In the filter of a compressed-air service unit, this part closes the lower end of a porous element (Ø19 outside, Ø14 bore, 26 mm long), clamps it by hand, leads the filtered air up its middle and shields the collected water from the swirl above. Measured upward from the element's lower face, a deflector ring of Ø12.2 bore lies between 26 and 31 mm, and the housing's M12 × 1 thread runs from 31 to 40 mm; the bowl around is Ø27.4 inside, water must run down past the part, and a float lever reaches to 6.4 mm below that face. It passes 1,500 l/min of free air at 10 bar, stands among water, rust and compressor oil at 0 to 45 °C, and is needed 20,000 times a year.

Clamping, sealing off and carrying air are all done by one acetal moulding: a hollow Ø12 stem on an umbrella-shaped foot. The stem passes through element and deflector and engages 8 mm of the housing's thread. A flat Ø19 shoulder presses on the element's end, and a Ø13.8 spigot centres its bore.

Air enters the stem through two slots of 5.5 × 20 mm. Together they open about 207 mm², four times the Ø8 bore at its narrow end (50 mm²), so they add little resistance. The bore widens to Ø8.9 at the top, which lets its core draw out.

The skirt slopes down to Ø24.6. It covers the still water but leaves a 1.4 mm gap to the bowl for the drops running down the wall. A bar 1.6 mm thick and 18 mm long underneath gives the fingers a hold; it ends 5 mm below the element, clear of the lever. The mould opens across the stem, so slots and thread come free without unscrewing.

The model, in CadQuery:

```python
"""Baffle. Its hollow stem screws into the housing and clamps element and deflector."""

import cadquery as cq

# ROOF_Z, COLLAR_Z and ELEMENT_Z count from the axis of the ports; the model's z = 0 is the element's lower face
ROOF_Z = -11  # over the bowl
COLLAR_Z = -19
BAFFLE_THREAD = 12
DEFLECTOR_H = 5
ELEMENT_D, ELEMENT_BORE, ELEMENT_L = 19, 14, 26
ELEMENT_Z = COLLAR_Z - DEFLECTOR_H - ELEMENT_L

top, r = ROOF_Z - ELEMENT_Z, BAFFLE_THREAD / 2

baffle = (
    cq.Workplane("XZ")
    .polyline([
        (0, -2),
        (8.5, -2),
        (10.5, -5),
        (12.3, -5),
        (12.3, -4),
        (ELEMENT_D / 2, 0),
        (ELEMENT_BORE / 2 - 0.1, 0),
        (ELEMENT_BORE / 2 - 0.1, 1.5),
        (r, 1.5),
        (r, top),
        (4.45, top),
        (4, 1),
        (0, 1),
    ])
    .close()
    .revolve(360, (0, 0, 0), (0, 1, 0))
)

slot = (
    cq.Workplane("YZ")
    .center(0, ELEMENT_L / 2)
    .slot2D(ELEMENT_L - 6, 5.5, 90)
    .extrude(r + 1, both=True)
)

# finger grip
grip = cq.Workplane("XY", origin=(0, 0, -5)).box(1.6, 18, 3, centered=(True, True, False))

result = baffle.cut(slot).union(grip)
```
